The sprue arm of a take-out robot needs an end piece, from which a small gripper hangs on a round stem.

Interfaces, with x forward from the kick rails' seat and y outward from the arm's datum line:
- Above: the arm's hollow profile, x 90.5 to 108, y 23 to 53, with M4 threads in its end at x 100, y 26.5 and 49.5.
- Below: a 16 mm stem at x 82, y 36, with an M6 thread in its top. The stem is fitted before the head goes on the arm, and its top is 12 mm below the profile's end.
- Outer edge, at y 68: a sheet flag with two M4 screws at x 92 and 104, which needs a flat edge 12 mm high.

Loads: gripper, stem and sprue weigh about 0.66 kg. At 15 m/s² sideways, on jaws 163 mm below, that is 1.6 N m. Upward acceleration is 30 m/s². Quantity: 300 a year.

With only 1.6 N m to carry, the interfaces set the size, not strength. The head is a flat block of 6061-T6, 46 x 48 x 12 mm, with 4 mm corner radii.

The stem stands behind the profile's footprint, so the head has to reach back to x 66 to support it all round. Its M6 screw comes from above, with the head sunk 6.5 mm. The counterbore ends at x 87.5, 3 mm short of the profile.

The two M4 screws into the profile come from below, sunk 4.5 mm, and are reached beside the stem once it is fitted.

The outer edge lies 15 mm outside the profile, where the flag needs it. Its M4 threads are 7 mm deep at mid-height and stop short of the profile's screws.

The block is milled in the vise and counterbored from both sides. The edge threads are cut in a jig.

The part in CadQuery (millimetres):

```python
"""Gripper head."""

import cadquery as cq

M4_PITCH, M4_CLEAR, M4_SINK = 0.7, 4.5, 8
M6_CLEAR, M6_SINK = 6.6, 11
GUIDE_H = 16
MOUNT_T = 15
RUNNER_OUTER, RUNNER_FACE, RUNNER_WIDTH = 55, 108, 30
INNER = 23
PLATE_X0 = GUIDE_H
PLATE_X1 = PLATE_X0 + MOUNT_T
CHANNEL_H = 3
STAGE_X0 = PLATE_X1 - CHANNEL_H + GUIDE_H
STAGE_D = 32
STAGE_SIDE = 7
STAGE_X1 = STAGE_X0 + STAGE_D
SLIDE_X0 = STAGE_X1 + GUIDE_H
SLIDE_Z0 = 130
LUG_SCREW_X = 100
HEAD_T, HEAD_X0, HEAD_OUT = 12, 66, 13
HEAD_Z0 = SLIDE_Z0 - HEAD_T
STEM_X = 82
STEM_V = 36

HEAD_Y0, HEAD_Y1 = INNER - 3, RUNNER_OUTER + HEAD_OUT

flag_screws = [(x, HEAD_Z0 + HEAD_T / 2) for x in (SLIDE_X0, RUNNER_FACE - 4)]
head_screws = [(LUG_SCREW_X, v) for v in (INNER + STAGE_SIDE / 2, INNER + RUNNER_WIDTH - STAGE_SIDE / 2)]

bottom = cq.Workplane("XY", origin=(0, 0, HEAD_Z0))
top = cq.Workplane("XY", origin=(0, 0, SLIDE_Z0))
side = cq.Workplane("XZ", origin=(0, HEAD_Y1, 0))

part = (
    cq.Workplane("XY")
    .box(RUNNER_FACE + 4 - HEAD_X0, HEAD_Y1 - HEAD_Y0, HEAD_T, centered=False)
    .translate((HEAD_X0, HEAD_Y0, HEAD_Z0))
    .edges("|Z")
    .fillet(4)
)

# Head screws, sunk from below
part = part.copyWorkplane(bottom).pushPoints(head_screws).circle(M4_CLEAR / 2).cutBlind(HEAD_T)
part = part.copyWorkplane(bottom).pushPoints(head_screws).circle(M4_SINK / 2).cutBlind(4.5)

# Stem screw, sunk from above
part = part.copyWorkplane(top).pushPoints([(STEM_X, STEM_V)]).cboreHole(M6_CLEAR, M6_SINK, 6.5)

# Blind threads, drilled three pitches deeper
part = part.copyWorkplane(side).pushPoints(flag_screws).circle(4 / 2).cutBlind(7)
part = part.copyWorkplane(side).pushPoints(flag_screws).circle((4 - M4_PITCH) / 2).cutBlind(7 + 3 * M4_PITCH)

result = part
```
